- One of two crossing levers of a cuticle nipper: jaw, joint and handle.
- Datum: pivot on z, jaws shut, points toward +y. This jaw lies at −x, its handle at +x.
- The other lever's neck lies on z = 0 and swings 21°. Its front and rear edges pass 7.2 and 8.7 mm from the pivot, 28° to x shut, 7° open.
- Its nose hangs below z = 0, beyond x = 0.9 when shut. Open, the nose's rear face needs a stop 2.8 mm from the pivot, at 10° to x.
- Edges butt on x = 0, y = 13.2 to 19.2, points first. The skin plane falls 30° from the points.
- Pivot pin: 3.01 mm tail, ending at z = −3.2; must not turn.
- Spring leaf: 7 mm wide, radius 49.25 about (−29.7, −66.9); M2 screw at (18, −54.5).
- 80 N squeeze, 57 mm lever.
- Wet hands; sterilised at 180 °C; 50,000 yearly.

The part needs a lasting edge and must survive sterilising, so it is 420 stainless: drop forged with 6° draft, milled, hardened, then ground where it fits.

The lap at z = 0 leaves a 3.2 mm cheek under the neck. Its shoulders stand 8.0 and 9.9 mm from the pivot, clear of the neck, so only the edges stop the closing. A groove 0.1 mm deep along each shoulder lets the grinding wheel run out and gives the root a 1 mm radius.

A notch through the cheek clears the nose, and its end face, at 10°, is the opening stop. The 3.00 mm hole grips the pin's tail by 0.01 mm. Its countersink is oblong, 4.8 by 4 mm, so the spread tail cannot turn.

The squeeze strains the handle most just behind the joint, where it is 3.1 by 4.8 mm with rounded corners: 80 × 41 / 5.2 mm³ = 630 MPa, against a yield near 1,400. Scallops along the grip hold a wet hand.

CAD program (FreeCAD, mm):

```python
"""Lower half."""

import FreeCAD as App
import Part
from FreeCAD import Vector
from math import cos, radians, sin, tan

DRAFT, CORNER_R, ROUNDNESS = 6, 2, 0.36  # narrow sections are rounded by this share of their width
INSIDE_R = 1.6  # inside corners take the cutter's radius
PAST = 6  # how far a cut reaches to be clear of the head
JOINT_W, JOINT_T = 8.4, 6.4
THROAT_Y, CROTCH_X, CROTCH_Y, NECK_Y = 8.2, -0.2, -9.9, -14.3
CROTCH_END = (-0.5, NECK_Y)
FINGER_SLANT, SHOULDER_SLANT, FRONT_Y, REAR_Y = 28, 24, 8.8, -10.8  # the shoulders keep a gap, so that only the edges meet
ROOT_R, RELIEF_W, RELIEF = 1, 3, 0.1  # a groove along each shoulder rounds its root and lets the wheel run out
NOTCH_X = 0.1
STOP_AT, STOP_SLANT, STOP_CHAMFER = 2.8, 10, 1  # the end of that notch is the opening stop
TAIL_D = 3
LEAD_IN = 0.2
SINK_D, SINK_RUN = 4, 0.8  # an oblong countersink keys the tail's spread end
TIP_Y, HEEL_Y, HEEL_SLANT, WINDOW_X = 19.2, 13.2, 45, 1.2
DEPTH = 8  # over the heels and over the grips
FLANK = [(0.1, TIP_Y), (2.7, 15.3), (4.1, 9.5)]
BACK = [(5.5, 3.3), (13, 2), (TIP_Y + 0.5, 0)]  # y and z
SKIN_SLOPE, WEDGE, EDGE_STOCK = 30, 40, 0.1  # skin face and bevel meet in a sharp edge, from point to heel
EDGE_SET = 0.15  # degrees: the points meet first, and a light squeeze closes the edges back to the heels
BEVEL_W, BEVEL_H, BEVEL_FAN = 0.5, 1, 4  # the hone's side runs free in the hollow, and out through the window
BOWL_R, BOWL = 3, (-0.8, 11.9, -0.8)
TROUGH = [(2.9, (-0.8, 12.3, -0.85)), (1.7, (-0.8, 19.4, 1.65))]  # radius and centre at each end
HEAD = [(NECK_Y + 0.2, -3.9, -0.9, 4.8), *[(y, -JOINT_W / 2, JOINT_W / 2, JOINT_T) for y in (-8, 5)],
        (9.5, -3.9, 3.9, 7), (12, -3.8, 3.8, DEPTH), (19.5, -2.2, 2.2, 5), (20.5, -1.2, 1.2, 2.4)]
NECK_X, NECK_R = -0.8, 9
SHANK_ANGLE, SHANK_L, BOW_R, BOW_ANGLE = 25, 31, 49, 48.5
HANDLE = [(0.2, 3.1, 4.8), (2, 3.1, 4.8), (4, 3.1, 4.9), (7, 3.2, 5), (11, 3.3, 5.2), (17, 3.4, 5.7), (23, 3.4, 6.4),
          (30, 3.6, 7.2), (37, 3.9, 7.8), (44, 4, DEPTH), (51, 3.7, DEPTH), (58, 3.3, 7.6), (65, 2.9, 6.7), (70, 2.5, 5.5),
          (73.5, 1.9, 4), (75.2, 1.4, 2.8), (76, 0.9, 1.4)]  # distance along, thickness, depth
BEADS, BEAD_L, BEAD_H = (0, 23.3), 1.6, 0.2
SCALLOPS, SCALLOP_AT, SCALLOP_PITCH = 6, 29.6, 6.7
SCALLOP_R, SCALLOP_DEEP, WAVE_R, WAVE_DEEP = 2.5, 0.55, 6, 0.35
SEAT_R = BOW_R + 0.25
SCREW_AT = 43.8
SCREW_D = 2

X, Y, Z = Vector(1, 0, 0), Vector(0, 1, 0), Vector(0, 0, 1)


def rise(run, angle):
    return run * tan(radians(angle))


def slant(x, y, angle):
    """The point at x on the line that crosses the middle at y."""
    return x, y + rise(x, angle)


def polar(angle, radius):
    return Vector(radius * cos(radians(angle)), radius * sin(radians(angle)), 0)


def placed(shape, place):
    shape.Placement = place * shape.Placement
    return shape


def level(points, z):
    return [Vector(x, y, z) for x, y in points]


def prism(points, bottom):
    """A polygon extruded from the bottom up to PAST."""
    corners = level(points, bottom)
    return Part.Face(Part.makePolygon(corners + corners[:1])).extrude(Vector(0, 0, PAST - bottom))


def round_corners(solid, corners):
    """Round the upright edges at these corners of a prism that is centred on z = 0."""
    edges = [e for e in solid.Edges
             if any(e.CenterOfMass.distanceToPoint(corner) < 0.01 for corner in level(corners, 0))]
    return solid.makeFillet(INSIDE_R, edges)


def slot(run, width):
    """An oblong along x; run is the distance between the centres of its ends."""
    x, r = run / 2, width / 2
    return Part.Wire([
        Part.LineSegment(Vector(-x, r, 0), Vector(x, r, 0)).toShape(),
        Part.Arc(Vector(x, r, 0), Vector(x + r, 0, 0), Vector(x, -r, 0)).toShape(),
        Part.LineSegment(Vector(x, -r, 0), Vector(-x, -r, 0)).toShape(),
        Part.Arc(Vector(-x, -r, 0), Vector(-x - r, 0, 0), Vector(-x, r, 0)).toShape(),
    ])


SKIN_FACE = App.Placement(Vector(0, TIP_Y, 0), App.Rotation(X, SKIN_SLOPE))
BEVEL_FACE = (SKIN_FACE
              * App.Placement(Vector(), App.Rotation(Z, EDGE_SET) * App.Rotation(Y, -WEDGE) * App.Rotation(Z, BEVEL_FAN))
              * App.Placement(Vector(BEVEL_W, 0, 0), App.Rotation()))
neck_center = Vector(NECK_X - NECK_R, NECK_Y, 0)
neck_end = neck_center + polar(-SHANK_ANGLE, NECK_R)
shank_end = neck_end + polar(-90 - SHANK_ANGLE, SHANK_L)
bow_center = shank_end + polar(-SHANK_ANGLE, BOW_R)
bow_start = 180 - SHANK_ANGLE
spine = [
    Part.Arc(neck_center + polar(0, NECK_R), neck_center + polar(-SHANK_ANGLE / 2, NECK_R), neck_end).toShape(),
    Part.LineSegment(neck_end, shank_end).toShape(),
    Part.Arc(shank_end, bow_center + polar(bow_start + BOW_ANGLE / 2, BOW_R),
             bow_center + polar(bow_start + BOW_ANGLE, BOW_R)).toShape(),
]


def station(along):
    """The plane across the handle at that distance; x points outward from the inner line."""
    for edge in spine:
        if along <= edge.Length:
            break
        along -= edge.Length
    param = edge.getParameterByLength(along)
    way = edge.tangentAt(param)
    return App.Placement(edge.valueAt(param), App.Rotation(way.cross(Z), Vector(0, 0, -1), way, "ZXY"))


def handle_size(along):
    """Thickness and depth of the handle between two rows."""
    a, b = next(rows for rows in zip(HANDLE, HANDLE[1:]) if rows[1][0] >= along)
    return [u + (v - u) * (along - a[0]) / (b[0] - a[0]) for u, v in zip(a[1:], b[1:])]


def seat(along):
    """The plane that touches the leaf's seat there; z points away from the handle."""
    turn = station(along).Rotation
    out, way = turn.multVec(X), turn.multVec(Z)
    return App.Placement(bow_center + out * SEAT_R, App.Rotation(Z, way, out * -1, "ZXY"))


def section(place, x0, x1, depth):
    """A forged section: draft both ways from the parting, and round corners."""
    top = depth / 2
    lean = rise(top, DRAFT)
    points = level([(x0, 0), (x0 + lean, -top), (x1 - lean, -top), (x1, 0), (x1 - lean, top), (x0 + lean, top),
                    (x0, 0)], 0)
    radius = min(CORNER_R, ROUNDNESS * (x1 - x0))
    edges, start = [], points[0]
    for before, corner, after in zip(points, points[1:], points[2:]):
        if abs(corner.y) < top / 2:
            edges.append(Part.LineSegment(start, corner).toShape())
            start = corner
            continue
        back = (before - corner).normalize()
        ahead = (after - corner).normalize()
        half_angle = back.getAngle(ahead) / 2
        reach = radius / tan(half_angle)
        middle = corner + (back + ahead).normalize() * (radius / sin(half_angle) - radius)
        end = corner + ahead * reach
        edges.append(Part.LineSegment(start, corner + back * reach).toShape())
        edges.append(Part.Arc(corner + back * reach, middle, end).toShape())
        start = end
    edges.append(Part.LineSegment(start, points[0]).toShape())
    return placed(Part.Wire(edges), place)


def forging():
    """One forging serves both halves: head with a blunt nose, handle, beads, scallops and waves."""
    head = [section(App.Placement(Vector(0, y, 0), App.Rotation(X, 90)), *row) for y, *row in HEAD]
    handle = [section(station(along), 0, *row) for along, *row in HANDLE]
    body = Part.makeLoft(head, True, True)
    body = body.fuse(Part.makeLoft(handle, True, False, False, 8))
    for along in BEADS:
        thick, depth = handle_size(along)
        bead = [section(station(along) * App.Placement(Vector(0, 0, shift), App.Rotation()),
                        -up, thick + up, depth + 2 * up)
                for shift, up in ((-BEAD_L / 2, -BEAD_H), (0, BEAD_H), (BEAD_L / 2, -BEAD_H))]
        body = body.fuse(Part.makeLoft(bead, True, False, False, 8))
    for i in range(SCALLOPS):
        along = SCALLOP_AT + i * SCALLOP_PITCH
        y = handle_size(along)[1] / 2 + SCALLOP_R - SCALLOP_DEEP
        for side in (-y, y):
            scallop = Part.makeCylinder(SCALLOP_R, 2 * PAST, Vector(-PAST, side, 0), X)
            body = body.cut(placed(scallop, station(along)))
    for i in range(SCALLOPS + 1):
        along = SCALLOP_AT + (i - 0.5) * SCALLOP_PITCH
        out = Vector(handle_size(along)[0] + WAVE_R - WAVE_DEEP, 0, 0)
        for turn in (90, -90):
            wave = Part.makeCone(WAVE_R, WAVE_R + rise(PAST, DRAFT), PAST)
            body = body.cut(placed(wave, station(along) * App.Placement(out, App.Rotation(X, turn))))
    return body


def arm():
    """What the halves share: the finished jaw, the crotch, the leaf's seat and its tapped hole."""
    ahead = TIP_Y + PAST
    inside = Part.makePolygon(level([*[slant(x, THROAT_Y, FINGER_SLANT) for x in (-PAST, WINDOW_X)],
                                     *[slant(x, HEEL_Y, -HEEL_SLANT) for x in (WINDOW_X, -EDGE_STOCK)],
                                     (-EDGE_STOCK, TIP_Y), FLANK[0]], -PAST))
    flank = Part.Arc(*level(FLANK, -PAST)).toShape()
    around = Part.makePolygon(level([FLANK[2], (PAST, ahead), (-PAST, ahead),
                                     slant(-PAST, THROAT_Y, FINGER_SLANT)], -PAST))
    jaw = Part.Face(Part.Wire(inside.Edges + [flank] + around.Edges)).extrude(Vector(0, 0, 2 * PAST))
    jaw = round_corners(jaw, [slant(WINDOW_X, THROAT_Y, FINGER_SLANT), slant(WINDOW_X, HEEL_Y, -HEEL_SLANT)])

    crotch = prism([slant(PAST, CROTCH_Y, FINGER_SLANT), (CROTCH_X, CROTCH_Y), CROTCH_END, (PAST, NECK_Y)], -PAST)
    crotch = round_corners(crotch, [(CROTCH_X, CROTCH_Y)])

    curve = [Vector(-PAST, y, z) for y, z in BACK]
    above = Part.makePolygon([curve[2], Vector(-PAST, ahead, PAST), Vector(-PAST, 0, PAST), curve[0]])
    back = Part.Face(Part.Wire([Part.Arc(*curve).toShape()] + above.Edges)).extrude(Vector(2 * PAST, 0, 0))

    skin = placed(Part.makeBox(2 * PAST, 3 * PAST, PAST, Vector(-PAST, -1.5 * PAST, -PAST)), SKIN_FACE)

    # The hollow: a bowl, and a trough from it to the point
    center = Vector(*BOWL)
    low = center + Vector(0, 0, -BOWL_R)
    side = center + Vector(-BOWL_R, 0, 0)
    round_part = Part.Arc(low, center + Vector(-BOWL_R * cos(radians(45)), 0, -BOWL_R * sin(radians(45))), side).toShape()
    straight = Part.makePolygon([side, side + Vector(0, 0, PAST), center + Vector(0, 0, PAST), low])
    bowl = Part.Face(Part.Wire([round_part] + straight.Edges)).revolve(center, Z, 360)
    upright = App.Rotation(X, 90) * App.Rotation(Z, 90)
    trough = Part.makeLoft(
        [placed(slot(PAST, 2 * radius), App.Placement(Vector(x, y, z + PAST / 2), upright))
         for radius, (x, y, z) in TROUGH],
        True, True,
    )

    bevel = placed(Part.makeBox(PAST, 4 * PAST, BEVEL_H, Vector(-PAST, -2 * PAST, 0)), BEVEL_FACE)
    leaf = Part.makeCylinder(SEAT_R, 2 * PAST, bow_center + Vector(0, 0, -PAST))
    screw = Part.makeCylinder(SCREW_D / 2, 2 * PAST, Vector(0, 0, PAST), Vector(0, 0, -1))
    screw = placed(screw, seat(SCREW_AT))  # tapped M2 right through

    body = forging()
    for tool in (jaw, crotch, back, skin, bowl, trough, bevel, leaf, screw):
        body = body.cut(tool)
    return body


def half():
    """An arm with the lap for the other half, cut from above between the front shoulder and the rear one."""
    inset = RELIEF_W / 2 / cos(radians(SHOULDER_SLANT))
    lap = prism([*[slant(x, FRONT_Y - inset, -SHOULDER_SLANT) for x in (PAST, -PAST)],
                 *[slant(x, REAR_Y + inset, -SHOULDER_SLANT) for x in (-PAST, PAST)]], 0)
    body = arm().cut(lap)
    for y, inward in ((FRONT_Y, -1), (REAR_Y, 1)):
        groove = Part.makeBox(3 * PAST, RELIEF_W, PAST, Vector(-1.5 * PAST, (inward - 1) * RELIEF_W / 2, -RELIEF))
        groove = groove.makeFillet(ROOT_R, [e for e in groove.Edges if e.Length > 2 * PAST])
        body = body.cut(placed(groove, App.Placement(Vector(0, y, 0), App.Rotation(Z, -SHOULDER_SLANT))))
    return body


def vee(run, width):
    """What a countersink cuts into a face along a line."""
    height = 0.48 * width
    top = placed(slot(run, width - 2 * height), App.Placement(Vector(0, 0, height), App.Rotation()))
    return Part.makeLoft([slot(run, width), top], True, True)


stop_outer, stop_root = [slant(-x, STOP_AT / cos(radians(STOP_SLANT)), -STOP_SLANT) for x in (PAST, NOTCH_X)]
notch = prism([stop_outer, stop_root, (-NOTCH_X, THROAT_Y + 2), (-PAST, THROAT_Y + 2)], -PAST)
notch = round_corners(notch, [stop_root])
# The chamfer ends where the stop runs into its rounded root
stop_chamfer = placed(
    vee(PAST, 2 * STOP_CHAMFER),
    App.Placement(Vector(*stop_root, 0), App.Rotation(Z, -STOP_SLANT))
    * App.Placement(Vector(-PAST / 2 - rise(INSIDE_R, 45 + STOP_SLANT / 2), 0, 0), App.Rotation(X, 180)),
)
# The tail is spread flush into the countersink of the bottom cheek
sink = placed(vee(SINK_RUN, SINK_D), App.Placement(Vector(0, 0, -JOINT_T / 2), App.Rotation(Z, 90)))
tail_hole = Part.makeCylinder(TAIL_D / 2, PAST, Vector(0, 0, -PAST))
lead_r = TAIL_D / 2 + LEAD_IN
lead_in = Part.makeCone(lead_r, 0, lead_r, Vector(0, 0, 0), Vector(0, 0, -1))

result = half()
for tool in (
    notch,
    stop_chamfer,  # clears the root of the nose
    sink,
    tail_hole,
    lead_in,
):
    result = result.cut(tool)
result = result.removeSplitter().mirror(Vector(0, 0, 0), X)
Part.show(result)
```
